- Carries the far side of a robot's forked shoulder; the drive is on the other side and fixes the arm along the axis.
- Datum: outer seat of the fork's cheek, z 0, z pointing outward; mm.
- Cheek: bore Ø84, 10 long inward from the seat; six M5 threads on Ø100; the seat is the top of a round pad Ø114, 3 high.
- Arm: a ball bearing 80 × 100 × 10 pressed into it, from z −22 to −12. Its inner ring must be free to slide.
- A cable bundle about 18 across passes through the joint and sweeps 223° as the arm swings. It needs as much room as can be had, and nothing sharp.
- Radial load up to 3 kN.
- Greased bearing, indoors, 600 a year.

Room for the cables decides the shape: a thin ring, bored to 71 mm inside an 80 mm bearing. The 4.5 mm wall is ample. 3 kN acting 7 mm from the cheek gives 21 N m, and on this ring about 1 MPa. So 6061-T6 does, turned and drilled.

The journal is 79.98 mm, a sliding fit. The shoulder behind it stops 0.3 mm short of the inner ring. The drive alone then places the arm along the axis, and heat or tolerances cannot load one bearing against the other.

Next comes a pilot of 83.97 mm, which centres the part in the cheek's bore, and a flange 111.5 mm across and 5 mm thick with six 5.5 mm holes.

The bore opens at its outer end with a radius of 4 mm, where the bundle bends over into the cheek. The inner end has a smooth radius of 3 mm. The bundle turns off into the arm there, and could chafe on the corners of a plain 0.4 mm chamfer as the arm swings. The radius leaves 1.1 mm of flat face inside the journal's own chamfer.

The part in CadQuery (millimetres):

```python
"""J2 trunnion."""

import cadquery as cq

END_FLOAT = 0.3
CABLE_MOUTH = 4  # radius of the edges that the harness glides on
INNER_MOUTH = 3  # the same at the bore's inner end, within the journal's wall
CLEARANCE = 5.5
HEAD = 8.5  # ISO 4762
J2_SEAT = 83
DRUM_HALF = 71
BEARING_BORE, BEARING_WIDTH = 80, 10  # B6816
BOLT_PCD, BOLT_COUNT, BOLT_SIZE = 100, 6, 5
EDGE = 0.4

# Carries the far side of a fork, and slides in its bearing; the harness passes through its rounded mouths.
reach = J2_SEAT - DRUM_HALF
rim = BOLT_SIZE
start = -reach - BEARING_WIDTH
shoulder = END_FLOAT - reach

journal_r = (BEARING_BORE - 0.02) / 2
shoulder_r = (BEARING_BORE + 3.97) / 2
flange_r = (BOLT_PCD + HEAD + 3) / 2
bore_r = (BEARING_BORE - 9) / 2

body = (
    cq.Workplane("XZ")
    .polyline([
        (bore_r, start),
        (journal_r - EDGE, start),
        (journal_r, start + EDGE),
        (journal_r, shoulder),
        (shoulder_r - EDGE, shoulder),
        (shoulder_r, shoulder + EDGE),
        (shoulder_r, 0),
        (flange_r - EDGE, 0),
        (flange_r, EDGE),
        (flange_r, rim - EDGE),
        (flange_r - EDGE, rim),
        (bore_r, rim),
    ])
    .close()
    .revolve(360, (0, 0), (0, 1))
)

# Rounded mouths of the bore
body = body.faces(">Z").edges(cq.selectors.RadiusNthSelector(0)).fillet(CABLE_MOUTH)
body = body.faces("<Z").edges(cq.selectors.RadiusNthSelector(0)).fillet(INNER_MOUTH)

# Bolt circle, the first hole half a step from x
result = (
    body.faces(">Z")
    .workplane(origin=(0, 0, rim))
    .polarArray(BOLT_PCD / 2, 180 / BOLT_COUNT, 360, BOLT_COUNT)
    .hole(CLEARANCE)
)
```
